This piece joins a filter base to its flask and to the pump. The datum is its open lower mouth, on the axis. It slides over a ground male taper 40/35: 40.0 mm at the mouth, 1 in 10 on the diameter, 35 mm long. At the top it is fused to the borosilicate filter base, on a ring 24 mm across at 66.7 mm height inside and 26.4 mm across at 69.3 mm outside. From there a drip tube 13.5 mm across hangs down the middle to 3 mm above the mouth. Pump air must leave sideways at least 40 mm above that tip, into vacuum hose of 8 mm bore, which is pushed on with up to 36 N. It bears 0.95 bar from outside, solvents and 121 °C, and users grip it to twist the joint free. Yearly need: 4,000.

Fusing to the base calls for the same glass, borosilicate 3.3. The body is worked from tube on the lathe, the arm is fused on, and the piece is annealed. The taper is ground before the base goes in, since the drip tube would then stand in the wheel's way.

- **Taper:** 40/35 with a 0.5 mm lead-in at the mouth. A lip 48.6 mm across thickens the edge.
- **Cap above the taper:** 47 mm outside with a 3 mm wall, closing in a round dome. Vacuum puts 0.095 × 23.5 / 3 = 0.7 MPa in it.
- **Side arm:** its axis is 52.5 mm up, so its 5 mm bore clears the drip tip by 47 mm. It reaches 70 mm from the axis.
- **Hose end:** two crests of about 9.5 mm stretch an 8 mm hose by 18%.
- **Arm root:** it thickens to over 14 mm where it meets the cap, where a side knock bends it most.

The part in FreeCAD (millimetres):

```python
"""Socket."""

import math

import FreeCAD as App
import Part
from FreeCAD import Vector

JOINT_R, JOINT_LENGTH, JOINT_TAPER = 20, 35, 0.05
LIP_R, LIP, SOCKET_R, CAP_R, CAP_WALL, CAP_Z, DOME_Z, LEAD_IN = 24.3, 4, 22.8, 23.5, 3, 42, 65, 0.5
RING_SEAL = [(12, 66.7), (13.2, 69.3)]
ARM_Z, ARM_REACH, ARM_ROOT_R, ARM_R, ARM_BORE_R = 52.5, 70, 4.9, 4.1, 2.5
BLEND_R, BLEND_END, CREST_R, CRESTS = 9.5, 26.5, 4.8, (ARM_REACH - 10, ARM_REACH - 4)


def outline(corners):
    """A face from corners (u, v); a third number rounds that corner."""
    points = [Vector(u, 0, v) for u, v, *_ in corners]
    bends = []
    for i, corner in enumerate(corners):
        point = points[i]
        if len(corner) == 3:
            radius = corner[2]
            back = (points[i - 1] - point).normalize()
            ahead = (points[(i + 1) % len(points)] - point).normalize()
            half = back.getAngle(ahead) / 2
            reach = radius / math.tan(half)
            middle = point + (back + ahead).normalize() * (radius / math.sin(half) - radius)
            bends.append((point + back * reach, middle, point + ahead * reach))
        else:
            bends.append((point,))
    edges = []
    for bend, following in zip(bends, bends[1:] + bends[:1]):
        if len(bend) == 3:
            edges.append(Part.Arc(*bend).toShape())
        edges.append(Part.LineSegment(bend[-1], following[0]).toShape())
    return Part.Face(Part.Wire(edges))


def turned(profile):
    """A solid of revolution about z from corners (r, z)."""
    on_axis = [(0, z) for r, z, *_ in (profile[-1], profile[0]) if r]
    return outline(profile + on_axis).revolve(Vector(0, 0, 0), Vector(0, 0, 1), 360)


def taper_r(depth):
    return JOINT_R - JOINT_TAPER * depth


def socket_profiles(stock=0):
    """Outside and room of the socket with its dome; stock is left on the taper for grinding."""
    (inner_r, inner_z), (outer_r, outer_z) = RING_SEAL
    lip = [(0, 0), (LIP_R, 0, 2), (LIP_R, LIP, 1.5), (SOCKET_R, LIP + 1, 1)]
    dome = [(CAP_R, CAP_Z), (CAP_R, DOME_Z, 16), (outer_r, outer_z), (0, outer_z)]
    taper = [(JOINT_R + 2 * LEAD_IN, -LEAD_IN), *((taper_r(z) - stock, z) for z in (LEAD_IN, JOINT_LENGTH))]
    dome_room = [(CAP_R - CAP_WALL, CAP_Z, 4), (CAP_R - CAP_WALL, DOME_Z - 2, 13), (inner_r, inner_z), (2 * outer_r - inner_r, 2 * outer_z - inner_z)]
    return lip + dome, taper + dome_room


def arm_profiles():
    """Outside and bore of the side arm, which begins in the wall of the cap."""
    start = CAP_R - CAP_WALL - 2
    blend = [(BLEND_R, start), (BLEND_R, CAP_R - CAP_WALL), (ARM_ROOT_R, BLEND_END, 8)]
    barbs = [corner for z in CRESTS for corner in ((ARM_R, z - 1.5, 1), (CREST_R, z, 0.8), (ARM_R, z + 2))]
    return blend + barbs + [(ARM_R - 0.5, ARM_REACH, 0.5), (0, ARM_REACH)], [(ARM_BORE_R, start - 1), (ARM_BORE_R, ARM_REACH + 1)]


(outer, room), (arm, arm_bore) = socket_profiles(), arm_profiles()
sideways = App.Placement(Vector(0, 0, ARM_Z), App.Rotation(Vector(0, 1, 0), -90)).toMatrix()
socket = turned(outer).fuse(turned(arm).transformed(sideways)).removeSplitter()
socket = socket.cut([turned(room), turned(arm_bore).transformed(sideways)]).removeSplitter()

result = socket
Part.show(result)
```
